The tail of an orchard robot needs a cover that wraps both rear corners and lets a fuel cell's warm air out. Take the middle of the cover's lower edge on the rear face as datum. The body is 720 mm wide outside, with 60 mm corners, over a frame 716 mm wide. Side covers begin 111 mm ahead of the rear face, and a band 358 mm above the lower edge. M4 nuts wait in the frame's sides 94 mm ahead, at heights 63, 178 and 333. The air leaves through a 400 × 200 mm foam frame centred at height 164.5; at least 40 % of that area must be open, yet no finger may enter. A hose fitting for a 22.5 mm hole sits at height 323, 120 mm to the robot's left. It meets rain, dust and hands; an 8 mm filter mat in the foam frame catches the splash and dust that pass the grille. Five a year.

Five a year rule out a mould, so this is one 2 mm sheet of 5052-H32: laser cut flat, both corners rolled to 60 mm outside, then powder coated. This alloy bends well and stands weather.

The sheet is 356 mm high and its wings reach 109 mm forward, which leaves a 2 mm seam to each neighbour. Six 4.5 mm holes, three in each wing, take the M4 screws, so none show on the rear face.

The grille has 26 slots of 186 × 8 mm in two columns of 13. They open about 38,000 of 80,000 mm², or 48 %. A slot of 8 mm stops a 12 mm test finger. A 10 mm land up the middle halves the slots' length and so keeps the 7 mm bars between them stiff.

The outer edges are broken by 0.3 mm, for hands and for the coat.

CAD program (build123d, mm):

```python
"""Rear panel. Its origin is the middle of its lower edge on the outer face, which looks to -y here.
On the robot it is turned half round to face the tail, so the robot's left is -x in this program."""

from build123d import *

BODY_W = 720
BODY_L = 1600
BODY_R = 60
SKIN = 2
BODY_Z = 527
BAND_Z0 = 885
SEAM = 2
EDGE_BREAK = 0.3  # on the cut edges that a hand meets
FRAME_X = BODY_W / 2 - SKIN
FLOOR_T = 1.5
SILL = 40
SILL_Z = BODY_Z + FLOOR_T + SILL / 2
POST_Z0 = SILL_Z + SILL / 2
POST_PITCH = 690
POST_COLUMN = 16
PANEL_SCREW_Z = (590, 705, 860)
EXHAUST = (400, 200)
EXHAUST_SLOT = 8
EXHAUST_PITCH = 15
PURGE_AT = (-120, 850)
FUEL_CELL = (440, 230, 240)
PANEL_HOLE = 22.5
TRAY_T = 3
TRAY_Z = POST_Z0 + TRAY_T
CLEARANCE = {3: 3.4, 4: 4.5, 5: 5.5, 6: 6.6, 8: 9, 10: 11, 12: 13.5}
UP = (0, 0, 1)
LEFT = (1, 0, 0)
FORE = (0, -1, 0)
HANG = (Align.CENTER, Align.CENTER, Align.MAX)


def spot(at, out=UP, x=None):
    """A place whose z points out of the work."""
    return Location(Plane(at, x_dir=x, z_dir=out))


def on(frames, places):
    """The places as they lie on each frame."""
    return [f * p for f in listed(frames) for p in listed(places)]


def within(frame, places):
    """The places in the coordinates of the piece that stands at frame."""
    return on(frame.inverse(), places)


def listed(things):
    return list(things) if isinstance(things, (list, tuple)) else [things]


def mirrored(place):
    p = Plane(place)
    return spot(*[(-v.X, v.Y, v.Z) for v in (p.origin, p.z_dir, p.x_dir)])


def sides(places):
    """Places on the left side, then the same on the right."""
    return listed(places) + [mirrored(p) for p in listed(places)]


side_screws = lambda ys, zs: [spot((BODY_W / 2, y, z), LEFT) for y in ys for z in zs]
WING_SCREWS = sides(side_screws([-POST_PITCH - POST_COLUMN], PANEL_SCREW_Z))
face_at = lambda x, z: spot((x, -BODY_L / 2, z), FORE, LEFT)
EXHAUST_AT, PURGE_OUTLET = face_at(0, TRAY_Z + FUEL_CELL[2] / 2), face_at(*PURGE_AT)


def outline(points, plane=Plane.XY, soften=fillet):
    """A sketch through (x, y) or (x, y, size); a size rounds or chamfers that corner."""
    with BuildSketch(plane) as sketch:
        Polygon(*[p[:2] for p in points], align=None)
        for x, y, size in [p for p in points if len(p) == 3]:
            soften(sketch.vertices().sort_by_distance((x, y, 0))[0], size)
    return sketch.sketch


def strip(points, thickness, radius, plane=Plane.XY):
    """The section of a bent sheet, along its middle line; a point's third number is its own inside radius."""
    line, radii = [Vector(p[:2]) for p in points], [p[2] if len(p) == 3 else radius for p in points]
    ways = [(b - a).normalized() for a, b in zip(line, line[1:])]
    left, right = [], []
    for p, r, a, b in zip(line, radii, [ways[0], *ways], [*ways, ways[-1]]):
        mitre = Vector(-a.Y - b.Y, a.X + b.X) * (thickness / 2 / (1 + a.dot(b)))
        turn = a.cross(b).Z
        for side, q, inside in ((left, p + mitre, turn > 0), (right, p - mitre, turn < 0)):
            side.append((q.X, q.Y, r if inside else r + thickness) if abs(turn) > 1e-6 else (q.X, q.Y))
    return outline(left + right[::-1], plane)


def break_edges(part, thickness, size, both=False):
    """Chamfers the cut edges of a bent sheet: round its outside, which faces -y, or on both faces. Round holes are covered, and stay as cut; size 0 leaves the blank."""
    broad = [f for f in part.faces() if f.area > thickness * f.outer_wire().length / 2]
    edges = [e for f in broad if both or f.normal_at().dot(f.center() - Vector(0, BODY_L / 2)) > 0 for e in f.edges()]
    if size:
        chamfer([e for e in edges if edges.count(e) == 1 and not e.is_closed and e.length > 1.5 * thickness], size)


def block(width, depth, radius, height, at=(0, 0, 0), mode=Mode.ADD):
    """A block with rounded corners; at half its depth the radius makes it a slot."""
    with BuildSketch(at if isinstance(at, Location) else Pos(at)) as sketch:
        if 2 * radius < min(width, depth):
            RectangleRounded(width, depth, radius)
        else:
            SlotOverall(max(width, depth), min(width, depth), rotation=0 if width > depth else 90)
    extrude(sketch.sketch, height, mode=mode)


def drill(places, d, depth):
    with Locations(*listed(places)):
        Cylinder(d / 2, depth, align=HANG, mode=Mode.SUBTRACT)


def both_sides(points):
    """An outline from its left half."""
    return points + [(-x, *rest) for x, *rest in points[::-1]]


END_AT = Pos(0, -BODY_L / 2, 0)  # on the ground under the middle of the body's end; the panel's origin lies BODY_Z above it
WING = BODY_L / 2 - POST_PITCH - SEAM / 2


def wrap(z0, z1, reach, thickness=SKIN, out=0):
    """A strip round one end of the body; its inside stands out from the frame by out."""
    x, y = FRAME_X + out + thickness / 2, SKIN - out - thickness / 2
    extrude(strip(both_sides([(x, reach), (x, y)]), thickness, BODY_R - SKIN + out, Plane.XY.offset(z0)), z1 - z0, dir=UP)


def end_holes(places, d, z0):
    drill(within(END_AT * Pos(0, 0, z0), places), d, SKIN)


edge = EDGE_BREAK

grille, (width, height) = within(END_AT * Pos(0, 0, BODY_Z), EXHAUST_AT)[0], EXHAUST
with BuildPart() as part:
    wrap(0, BAND_Z0 - BODY_Z - SEAM, WING)
    for slot in GridLocations(width / 2 - 4, EXHAUST_PITCH, 2, height // EXHAUST_PITCH).local_locations:
        block(width / 2 - 14, EXHAUST_SLOT, EXHAUST_SLOT, -SKIN, grille * slot, Mode.SUBTRACT)
    end_holes(WING_SCREWS, CLEARANCE[4], BODY_Z)
    end_holes(PURGE_OUTLET, PANEL_HOLE, BODY_Z)
    break_edges(part, SKIN, edge)

result = part.part
```
